Beside a small vertical stage stands a fixed rod with magnets inside, which lifts a steel sleeve on the carriage. This part ties the rod to the base. Sizes are from the rod's middle.

- **Rod:** 10 mm across, 74.94 mm long, M3 thread in each end; 7.5 N along it. The sleeve clears it by 0.5 mm; total centring error 0.35 mm.
- **Base wall:** 18 mm left, 2.5 to 12.5 mm behind. M3 threads 7.5 mm behind, at ±30 mm height. Back-edge rebate: 1 mm wide, 78 mm long, floor 10.5 mm behind.
- **Shipping screw:** M5 × 45, threaded in from above, 11.5 mm left, 7.5 mm behind; 101 N shocks.
- **Sleeve and clamp:** sweep ±37 mm; behind the wall's front edge they reach 11.5 mm left.
- **Clamp's toe:** 1 to 6 mm up, 3.9 to 11.1 mm behind, reaching 15.1 mm left; moves ±18.5 mm.
- **Fitting:** from behind, after these; only the shipping screw goes in later.
- **Room:** 12.5 mm front and back.
- **Yearly:** 300, for clean rooms.

Steel near the rod would disturb its magnets, so I mill a C from aluminium 6061-T6 and anodise it. A 6 mm web lies on the base wall, and two 4.5 mm ears stand 75 mm apart.

A lip on the rebate's floor sets the rod front to back. Ear holes reamed to 3.1 mm let the M3 screws, which may be as thin as 2.87 mm, shift up to 0.11 mm off centre, a third of the error allowed. They are drilled before the window is cut, while the ears cannot spring.

The upper ear holds the M5 thread, and the screw then lies in a groove in the web. The web screws' heads sink 4 mm, so it passes over the upper one.

A pocket gives the toe its travel, and a 6 mm high gate in the front rim lets it in. This leaves 2.5 × 9.7 mm of web. Even if all 101 N passed there, 5.25 mm off centre, it would see 101 × 5.25 / 10.1 + 101 / 24 = 57 MPa, well below yield.

Window corners have 3 mm radii for the cutter.

The model, in build123d:

```python
"""Bracket."""

from collections import namedtuple
from build123d import *

WIDTH, LENGTH, THICK = 83, 84, 25
SIDE, END = WIDTH / 2, LENGTH / 2
STROKE, OVERRUN = 12.5, 1  # the carriage's travel each way, and what it may overrun
REACH = STROKE + OVERRUN  # each way, with the overrun
RELIEF = 0.3
POCKET_R = 2.8
WING_Y = 15
WING_MID = (WING_Y + THICK) / 2
SEAT_Y = 23
SEAT_W = 1
CRUSH = 5
PLAY = 0.2
ROD_X = 59.5
ROD_Y = 12.5
EAR_T, EAR_W, EAR_FRONT, EAR_R, ROOT_R, WEB_T = 4.5, 12, -5.3, 4, 3, 6
ROD_L = LENGTH - 2 * EAR_T
WALL_X, WEB_FRONT, WEB_BACK = SIDE - ROD_X, WING_Y - ROD_Y, THICK - RELIEF - ROD_Y
LIP_W, LIP_L, LIP_Y, WEB_SCREW_Z = SEAT_W - PLAY, 70, SEAT_Y - ROD_Y, 30
CLAMP_Z = 7.5
LONG_X = -11.5
LONG_Y = WING_MID - ROD_Y
LONG_GROOVE = 6
TOE_R = 3.6
TOE_H = 5
TOE_Z = -1.5  # the toe's top, from the clamp's middle at CLAMP_Z
GROOVE_TOP = ROD_L / 2 - PLAY - LONG_GROOVE / 2
WAY_X, WAY_Y, WAY_Z = LONG_X - TOE_R - 2 * PLAY, LONG_Y - TOE_R - 2 * PLAY, CLAMP_Z + TOE_Z - TOE_H / 2  # the toe's way in the web
WAY_L, GATE_H = TOE_H + 2 * (REACH + CRUSH + POCKET_R), TOE_H + 1
Holes = namedtuple("Holes", "face places d depth tapped bore sink reamed", defaults=(False, None, None, False))
RIGHT = (1, 0, 0)
UP = (0, 0, 1)
DOWN = (0, 0, -1)
PITCH = {1.6: 0.35, 2: 0.4, 2.5: 0.45, 3: 0.5, 4: 0.7, 5: 0.8}
TAP, RUN_OUT, BOTH = True, 2, (-1, 1)  # the drill goes RUN_OUT pitches past the thread
REAM_STOCK, REAM_RUN_OUT = 0.2, 0.8
BRACKET_HOLES = {
    "rod top": Holes(UP, [(0, 0, END)], 3.1, EAR_T + PLAY, bore=(8.5, 2), reamed=True),
    "rod bottom": Holes(DOWN, [(0, 0, -END)], 3.1, EAR_T + PLAY, bore=(8.5, 2), reamed=True),
    "long screw": Holes(UP, [(LONG_X, LONG_Y, END)], 5, 6.5, TAP),
    "web screws": Holes(RIGHT, [(WALL_X + WEB_T, LONG_Y, s * WEB_SCREW_Z) for s in BOTH], 3.4, WEB_T, bore=(6.2, 4))}
MIN, MID, MAX = Align.MIN, Align.CENTER, Align.MAX
BELOW = (MID, MID, MAX)


def pilot(h):
    """Diameter and depth of the drill that goes before a tap or reamer."""
    if h.tapped:
        return h.d - PITCH[h.d], h.depth + RUN_OUT * PITCH[h.d]
    return round(h.d - REAM_STOCK, 1), h.depth + REAM_RUN_OUT


def drill(table):
    """Cuts a table of holes in the part being built."""
    for h in table.values():
        with Locations(*[Plane(p, z_dir=h.face) for p in h.places]):
            Cylinder(h.d / 2, h.depth, align=BELOW, mode=Mode.SUBTRACT)
            if h.tapped or h.reamed:
                d, depth = pilot(h)
                Cylinder(d / 2, depth, align=BELOW, mode=Mode.SUBTRACT)
            if h.bore:
                Cylinder(h.bore[0] / 2, h.bore[1], align=BELOW, mode=Mode.SUBTRACT)
            if h.sink:
                Cone(0, h.sink / 2, h.sink / 2, align=BELOW, mode=Mode.SUBTRACT)


def span(x0, x1, y0, y1, mode=Mode.ADD):
    """A rectangle between limits, in the sketch being built."""
    with Locations((x0, y0)):
        Rectangle(x1 - x0, y1 - y0, align=MIN, mode=mode)


def nearest(sketch, *points):
    return [sketch.vertices().sort_by_distance((*p, 0))[0] for p in points]


ear = EAR_W / 2
with BuildPart() as bracket:
    with BuildSketch() as plan:
        span(WALL_X, ear, WEB_FRONT, WEB_BACK)
        span(-ear, ear, EAR_FRONT, WEB_BACK)
        fillet(nearest(plan, (-ear, EAR_FRONT), (ear, EAR_FRONT), (ear, WEB_BACK)), EAR_R)
        fillet(nearest(plan, (-ear, WEB_FRONT)), ROOT_R)
    extrude(amount=END, both=True)
    with BuildSketch(Plane.XZ):  # window between the ears
        RectangleRounded(-2 * (WALL_X + WEB_T), ROD_L, ROOT_R)
    extrude(amount=THICK, both=True, mode=Mode.SUBTRACT)
    with BuildSketch():  # lip
        span(WALL_X - LIP_W, WALL_X, LIP_Y, WEB_BACK)
    extrude(amount=LIP_L / 2, both=True)
    with Locations((LONG_X, LONG_Y, GROOVE_TOP)):  # the long screw lies half sunk in the web
        Cylinder(LONG_GROOVE / 2, GROOVE_TOP - WAY_Z, align=BELOW, mode=Mode.SUBTRACT)
        Sphere(LONG_GROOVE / 2, mode=Mode.SUBTRACT)
    with BuildSketch(Plane.YZ.offset(LONG_X)):
        SlotCenterPoint((LONG_Y, WAY_Z), (LONG_Y, GROOVE_TOP), LONG_GROOVE)
    extrude(amount=ROOT_R, mode=Mode.SUBTRACT)
    with BuildSketch(Plane.YZ.offset(WAY_X)), Locations((WAY_Y, WAY_Z)):  # the toe's way, and the gate by which it enters
        RectangleRounded(EAR_W, WAY_L, POCKET_R, align=(MIN, MID))
        Rectangle(WEB_T, GATE_H)
    extrude(amount=TOE_R, mode=Mode.SUBTRACT)
    drill(BRACKET_HOLES)

result = bracket.part
```
